A small table-top walking robot weighs 1.72 N and slides its feet as it steps. This part is the floor layer of its left foot, cemented under a foot plate.

Datum: the ankle axis, seen from the floor side, x towards the heel, in mm.
- Match the plate's edge, a smooth closed curve through (-28, -1), (-24.5, 5.5), (-15, 9.7), (-3, 10), (12, 7.7), (24, 4), (28, -2), (23.5, -8.3), (12, -8.7), (1, -8.4), (-15, -10.5), (-24.5, -7.3).
- Two screw heads, 4 in diameter and 1.6 high, stand out of the plate at x = ±12.5. They must not touch the floor.
- A screw on the axis, with a 4 mm head, is tightened from below.
- The floor face should look like a shoe's and not be plain gloss.
- Dry indoor tables. 50 a year.

The screw heads set the thickness. In 3 mm acrylic sheet, a 1.6 mm head stays 1.4 mm above the floor. Its hole is 4.6 mm wide, so the head sits freely and a driver can still reach it. A 5 mm hole on the axis passes the driver for the centre screw.

The sole is laser cut, and the same machine engraves the tread first, so the pattern costs no tool. It is a herringbone of 0.6 mm grooves at 2 mm pitch, both measured along the foot. They are only 0.3 mm deep, which leaves 2.7 mm of sheet under them.

The tread stops short of the outline, by 1.4 mm at toe and heel, and 1 mm short of each hole, so the cut edges stay whole. A small oval in the heel is left plain.

The sole lies tread up on the laser, so its outline is drawn as seen from the floor.

The model, in CadQuery:

```python
"""Left sole."""

import cadquery as cq

THIN = 3
ENGRAVED = 0.3  # depth of the tread
HORN_PITCH = 25  # between the two screw heads, and so between their holes
FOOT_OUTLINE = [(-28, 1), (-24.5, -5.5), (-15, -9.7), (-3, -10), (12, -7.7), (24, -4), (28, 2), (23.5, 8.3), (12, 8.7), (1, 8.4), (-15, 10.5), (-24.5, 7.3)]
LEFT_SOLE_SIDE = -1  # seen from its tread, a sole is its foot's mirror image
DRIVER_HOLE = 5  # lets a driver reach the centre screw
HEAD_HOLE = 4.6  # in the sole, round an M2 head
TREAD_PITCH, TREAD_COUNT, TREAD_W = 2, 27, 0.6  # herringbone grooves, measured along the foot
TREAD_BAND, TREAD_RISE = 6, 4
TREAD_SHARE, TREAD_RIM = (0.95, 0.87), 1  # of the sole's length and width; plain ring round a hole
HEEL_PATCH, HEEL_AT = (6, 4), (20, 2)  # a plain oval in the heel's tread


def foot_outline(side, share=(1, 1), z=0):
    """side is 1 for the left foot seen from above, -1 for its mirror image; share shrinks it."""
    points = [(share[0] * x, share[1] * side * y) for x, y in FOOT_OUTLINE]
    return cq.Workplane("XY", origin=(0, 0, z)).spline(points, periodic=True, makeWire=True)


def tread_lines():
    """The middle line of each herringbone groove."""
    starts = [(k - (TREAD_COUNT - 1) / 2) * TREAD_PITCH for k in range(TREAD_COUNT)]
    return [[(x + TREAD_RISE * (band % 2 - 0.5), band * TREAD_BAND) for band in range(-2, 3)] for x in starts]


def tread_field(side):
    """The part of the sole that has tread: a rim stays plain round the edge and the holes."""
    return (
        foot_outline(side, TREAD_SHARE, THIN - ENGRAVED)
        .pushPoints([(0, 0)])
        .circle(DRIVER_HOLE / 2 + TREAD_RIM)
        .rarray(HORN_PITCH, 1, 2, 1)
        .circle(HEAD_HOLE / 2 + TREAD_RIM)
        .pushPoints([(HEEL_AT[0], side * HEEL_AT[1])])
        .ellipse(HEEL_PATCH[0] / 2, HEEL_PATCH[1] / 2)
        .extrude(ENGRAVED)
    )


side = LEFT_SOLE_SIDE

sole = (
    foot_outline(side)
    .pushPoints([(0, 0)])
    .circle(DRIVER_HOLE / 2)
    .rarray(HORN_PITCH, 1, 2, 1)
    .circle(HEAD_HOLE / 2)
    .extrude(THIN)
)

grooves = cq.Workplane("XY", origin=(0, 0, THIN - ENGRAVED))
for line in tread_lines():
    right = [(x + TREAD_W / 2, y) for x, y in line]
    left = [(x - TREAD_W / 2, y) for x, y in line[::-1]]
    grooves = grooves.polyline(right + left).close()
grooves = grooves.extrude(ENGRAVED)

result = sole.cut(grooves.intersect(tread_field(side)))
```
